Datum: centre of the underside, x towards the output, z up; mm.

- Carries motor, gear pins, angle sensor and output bearing in a servo; 50,000 a year.
- Case recess: 38.3 x 18.1, 1.8 deep, corner radius 1.8. The case's seal, 0.7 cord, lies round the deck at z 1.8 to 2.5. The top cover locates on the corners at z 3.6; 1.7 screws pass at (±17.35, ±7.25).
- Motor below, x -10.6: pilot 5 x 1.0, M1.6 holes at y ±6, pinion 4.1 across up to z 3.5.
- First gear, x -1.3: 15.5 across, z 2.5 to 3.3, lowered past the deck into that pinion. Its pin's bush: 3.5 across, top z 2.45.
- Second gear, x -10.5: 1.5 pin from z 4.4, thrust face z 6.5, drum 7.8 inside.
- Output bearing, x 10.3: 6 bore, z 4.2 to 6.7, 170 N.
- Sensor below it: flange z -3.2, bush 4 x 4.4, turning shaft 3, 1.7 screws at y ±6.9.
- Shaft centres within 0.06.

Three shaft lines and the motor must keep their distances, so their seats at this level all belong in one piece. Moulded in glass-filled nylon, the three shaft seats come from the upper half of the mould and the motor's pilot from the lower, as the tower closes it above. Taper locks must keep the halves in line, for their error counts in the motor's 0.06. A metal deck would need each seat machined.

- The plate is 2.2 thick with a rim 2.5 high, 0.05 a side inside the recess.
- A tower, 7.2 across and 6.5 high, covers the motor pinion and holds the second gear's pin right above it, over 0.7 of plastic. It is cut back 0.15 clear of the first gear over its whole height. That opens the window for the mesh and lets the gear drop past.
- The bearing goes on a hollow boss with eight ribs, 6.02 across on a 5.96 core. They crush a little, so the fit does not hang on the mould's last hundredth.
- Bosses 3.2 deep underneath hold the sensor's screws.
- The motor's screw heads are sunk by 0.8, leaving 1.4 under them.
- Corner pads rise to z 3.6 for the cover.

The model, in CadQuery:

```python
"""Gear deck."""

import cadquery as cq

LENGTH = 40.7
WIDTH = 20.5
BOTTOM_H, CASE_H = 5.5, 22.3
Z_RIM = BOTTOM_H + CASE_H
DRAFT = 0.5
PLAY = 0.05  # a side at the spigots, and end play of the gears
X_OUT = 10.3
X_MID = X_OUT - 11.6
X_END = X_MID - 9.2
X_MOTOR = X_MID - 9.3
WHEEL_1_TIP = 15.5
Z_WHEEL_1 = 28.5
EDGE, LEAD_IN = 0.1, 0.3
PIN_D = 1.5
Z_END_PIN = 30.4
BUSH_D = 3.5
BUSH_H = 1.8
BUSH_SEAT = BUSH_D - 0.04  # the bush's knurl bites into it
BEARING_W = 2.5
Z_LOWER_BEARING = 30.2
CASE_EDGE = 0.2
SCREW_INSET = 3.0
SEAT_WALL = 1.2
SEAT_L, SEAT_W = LENGTH - 2 * SEAT_WALL, WIDTH - 2 * SEAT_WALL
SCREW_X, SCREW_Y = LENGTH / 2 - SCREW_INSET, WIDTH / 2 - SCREW_INSET
SEAT_R = SEAT_W / 2 - SCREW_Y
SPIGOT_L, SPIGOT_W, SPIGOT_R = SEAT_L - 2 * PLAY, SEAT_W - 2 * PLAY, SEAT_R - PLAY
CORNERS = [(sx * SCREW_X, sy * SCREW_Y) for sx in (1, -1) for sy in (1, -1)]
DECK_SINK = 1.8
TAP_PILOT = 1.4
TAP_CLEAR = 1.9
HEAD_ROOM = 3.6
POT_SCREW_L = 5
MOTOR_SCREW_Y = 6.0
Z_DECK = Z_RIM - DECK_SINK
DECK_T, RIM_H, RIM_W, PAD_H = 2.2, 2.5, 0.8, 3.6
PAD_L, PAD_W, PAD_NOSE, PAD_R = 4.9, 4.9, 1.2, 0.4
MOUTH_D, MOUTH_H = 2.1, 0.8
TOWER_D, TOWER_H, TOWER_GAP = 7.2, 6.5, 0.15
PINION_ROOM_D, PINION_ROOM_H = 4.6, 3.7
MOTOR_HEAD_SEAT = 1.4
BOSS_FOOT_D, BOSS_BORE = 6.6, 3.4
BOSS_CORE_D, BOSS_RIB_D, BEARING_RIB_W, BEARING_RIBS = 5.96, 6.02, 0.3, 8  # the lower bearing goes on these ribs with about 20 N
POT_BOSS_D, POT_BOSS_H, POT_SCREW_Y = 3.6, 3.2, 6.9
Z_DECK_BUSH = Z_WHEEL_1 - PLAY - BUSH_H
PILOT_D = 5
PILOT_H = 1.0
POT_FLANGE_T = 0.8
POT_BUSH_D = 4
POT_BUSH_H = 4.4


def level(z, x=0):
    return cq.Workplane("XY", origin=(x, 0, z))


def half_section(x, points):
    """The outline that is revolved about the vertical axis at x, from (radius, height) corners."""
    return cq.Workplane("XZ", origin=(x, 0, 0)).polyline(points).close()


def pinion_room():
    """Half section of the motor's pilot bore and of the room for its pinion, inside the tower."""
    return half_section(X_MOTOR, [(0, 0), (PILOT_D / 2, 0), (PILOT_D / 2, PILOT_H + EDGE), (PINION_ROOM_D / 2, PINION_ROOM_H), (0, PINION_ROOM_H)])


bearing_z = Z_LOWER_BEARING - Z_DECK
deck = (
    level(0)
    .box(SPIGOT_L, SPIGOT_W, RIM_H, centered=(True, True, False))
    .edges("|Z").fillet(SPIGOT_R)
    .faces("<Z").edges().chamfer(CASE_EDGE)
)
recess = (
    level(DECK_T)
    .box(SPIGOT_L - 2 * RIM_W, SPIGOT_W - 2 * RIM_W, RIM_H - DECK_T, centered=(True, True, False))
    .edges("|Z").fillet(SPIGOT_R - RIM_W)
)
deck = deck.cut(recess)

# Corner pads, which locate the top cover
x, y = SPIGOT_L / 2 - EDGE, SPIGOT_W / 2 - EDGE
pads = (
    level(DECK_T)
    .polyline([(x, y), (x - PAD_L, y), (x - PAD_L, y - PAD_NOSE), (x - PAD_NOSE, y - PAD_W), (x, y - PAD_W)])
    .close()
    .extrude(PAD_H - DECK_T)
    .edges("|Z and (not >(1,1,0))").fillet(PAD_R)
    .edges("|Z and >(1,1,0)").fillet(SPIGOT_R - EDGE)
    .mirror("XZ", union=True)
    .mirror("YZ", union=True)
)
deck = deck.union(pads)

# Bosses for the potentiometer, underneath
pot_screws = [(X_OUT, POT_SCREW_Y), (X_OUT, -POT_SCREW_Y)]
deck = deck.union(level(-POT_BOSS_H).pushPoints(pot_screws).circle(POT_BOSS_D / 2).extrude(POT_BOSS_H))

# Pin tower over the motor pinion, cut back to its top so that wheel 1 drops past it
tower = (
    cq.Sketch()
    .push([(X_END, 0)]).circle(TOWER_D / 2)
    .reset()
    .push([(X_MID, 0)]).circle(WHEEL_1_TIP / 2 + TOWER_GAP, mode="s")
    .reset()
)
deck = deck.union(level(DECK_T).placeSketch(tower).extrude(TOWER_H - DECK_T, taper=DRAFT))
deck = deck.cut(pinion_room().revolve(360, (0, 0, 0), (0, 1, 0)))

# Boss that carries the lower bearing
seat_r, top = BOSS_CORE_D / 2, bearing_z + BEARING_W - 2 * EDGE
boss = half_section(X_OUT, [(0, DECK_T), (BOSS_FOOT_D / 2, DECK_T), (BOSS_FOOT_D / 2, bearing_z), (seat_r, bearing_z),
                            (seat_r, top - LEAD_IN), (seat_r - LEAD_IN, top), (0, top)])
deck = deck.union(boss.revolve(360, (0, 0, 0), (0, 1, 0)))
rib_h = top - LEAD_IN - bearing_z
ribs = (
    level(bearing_z, X_OUT)
    .polarArray(seat_r, 0, 360, BEARING_RIBS)
    .rect(LEAD_IN, BEARING_RIB_W)
    .extrude(rib_h)
    .intersect(level(bearing_z, X_OUT).circle(BOSS_RIB_D / 2).extrude(rib_h))
)
deck = deck.union(ribs)

# Bore for the potentiometer, blind seats for the end pin and the bush
pilot_top = POT_BUSH_H - POT_BOSS_H + 2 * EDGE
deck = deck.cut(level(0, X_OUT).circle(POT_BUSH_D / 2 + PLAY).extrude(pilot_top))
bore = cq.Solid.makeCone(BOSS_BORE / 2 + PLAY, BOSS_BORE / 2 - PLAY, top, pnt=cq.Vector(X_OUT, 0, 0))
deck = deck.cut(cq.Workplane(obj=bore))
deck = (
    deck.copyWorkplane(level(TOWER_H))
    .pushPoints([(X_END, 0)])
    .cskHole(PIN_D, PIN_D + 2 * EDGE, 90, depth=Z_DECK + TOWER_H - Z_END_PIN)
)
deck = (
    deck.copyWorkplane(level(DECK_T))
    .pushPoints([(X_MID, 0)])
    .hole(BUSH_SEAT, Z_DECK + DECK_T - Z_DECK_BUSH)
)

# Screw holes
deck = (
    deck.copyWorkplane(level(PAD_H))
    .pushPoints(CORNERS)
    .cboreHole(TAP_CLEAR, MOUTH_D, MOUTH_H)
)
deck = (
    deck.copyWorkplane(level(DECK_T))
    .pushPoints([(X_MOTOR, MOTOR_SCREW_Y), (X_MOTOR, -MOTOR_SCREW_Y)])
    .cboreHole(TAP_CLEAR, HEAD_ROOM, DECK_T - MOTOR_HEAD_SEAT)
)
deck = deck.cut(
    level(-POT_BOSS_H)
    .pushPoints(pot_screws)
    .circle(TAP_PILOT / 2)
    .extrude(POT_SCREW_L - POT_FLANGE_T + 2 * LEAD_IN)
)

result = deck
```
